- Holds the emergency stop and the start button for the operator beside a crate washer.
- Heights are from the floor. The stop is centred at 1,255 mm and the start button at 1,315 mm, both on the operator's side. Their threaded barrels are M22 and M19, reach 28 and 26 mm behind the face, and are held by nuts from inside.
- On the machine's side two arms meet the post: a 40 mm square tube centred at 315 mm, and a flat bar at 837 mm.
- A 20 mm conduit inside the lower arm brings a 7.5 mm cable into the post. The cable must be held before it reaches the buttons.
- A push-in plug, 12 mm deep, closes the top.
- Load: allow a 500 N blow on the stop.
- Hosed daily; both arms are 304 stainless.
- 40 a year.

The post is both bracket and cable duct, so it is a tube: 50 × 50 × 2 mm in 304, sawn to 1,060 mm and drilled in a jig. Inside it is 46 mm deep. The stop's barrel takes 26 mm of that and leaves 20 mm for the wires.

A blow on the stop bends the post most at the upper arm, 418 mm lower: 500 × 418 / 5,660 mm³ = 37 MPa.

The operator's face has a 22.5 mm and a 19.25 mm hole, which pass the M22 and M19 barrels. The top ends 35 mm above the start button, so the plug clears its nut. On the opposite face a 20.5 mm hole admits the conduit, 25 mm above the post's foot. Two 5 mm holes, 14 mm apart, let a tie hold the cable to the wall 95 mm below the stop, so that a tug does not reach the terminals.

The foot stays open, 290 mm above the floor, and drains any water that gets in.

The model, in build123d:

```python
"""Control post, upright along z: its foot is z = 0, 290 above the floor, and +x is the operator's side."""

from types import SimpleNamespace as Sizes
from build123d import *

X, Y, Z = Vector(1, 0, 0), Vector(0, 1, 0), Vector(0, 0, 1)
SIDES = (1, -1)  # the tie's holes lie to either side of the middle
HIGH = (Align.CENTER, Align.CENTER, Align.MAX)
TUBE = 50  # the post, square
TUBE_WALL, TUBE_R = 2, 4
POST_Z = (290, 1350)
POST_STAY_Z = 315
STOP_Z, START_Z, STOP_HOLE, START_HOLE = 1255, 1315, 22.5, 19.25
CONDUIT = Sizes(d=20, wall=1.5, bend=50, top=620, out=12)
POST_TIE = Sizes(z=1160, hole=5, apart=14)


def at(origin, z_dir=Z, x_dir=None):
    """A place whose z axis points along z_dir."""
    return Location(Plane(origin, x_dir if x_dir is not None else Y if abs(Vector(z_dir).X) > 0.5 else X, z_dir))


def box_tube(length, wide=TUBE, high=TUBE, mitre=0):
    """Along z from 0; the upper end falls toward +y by the mitre."""
    with BuildPart() as tube:
        with BuildSketch():
            RectangleRounded(wide, high, TUBE_R)
            RectangleRounded(wide - 2 * TUBE_WALL, high - 2 * TUBE_WALL, TUBE_R - TUBE_WALL, mode=Mode.SUBTRACT)
        extrude(amount=length + high * bool(mitre))
        if mitre:
            split(bisect_by=Plane(Location((0, 0, length), (-mitre, 0, 0))), keep=Keep.BOTTOM)
    return tube.part


POST_HOLES = [
    *[(at((TUBE / 2, 0, z - POST_Z[0]), X), d) for z, d in ((STOP_Z, STOP_HOLE), (START_Z, START_HOLE))],
    *[(at((-TUBE / 2, s * POST_TIE.apart / 2, POST_TIE.z - POST_Z[0]), -X), POST_TIE.hole) for s in SIDES],
    (at((-TUBE / 2, 0, POST_STAY_Z - POST_Z[0]), -X), CONDUIT.d + 0.5),
]
piece = box_tube(POST_Z[1] - POST_Z[0])
holes = POST_HOLES
depth = TUBE_WALL

with BuildPart() as holed:
    add(piece)
    for place, d in holes:
        with Locations(place):
            Cylinder(d / 2, depth, align=HIGH, mode=Mode.SUBTRACT)

result = holed.part
```
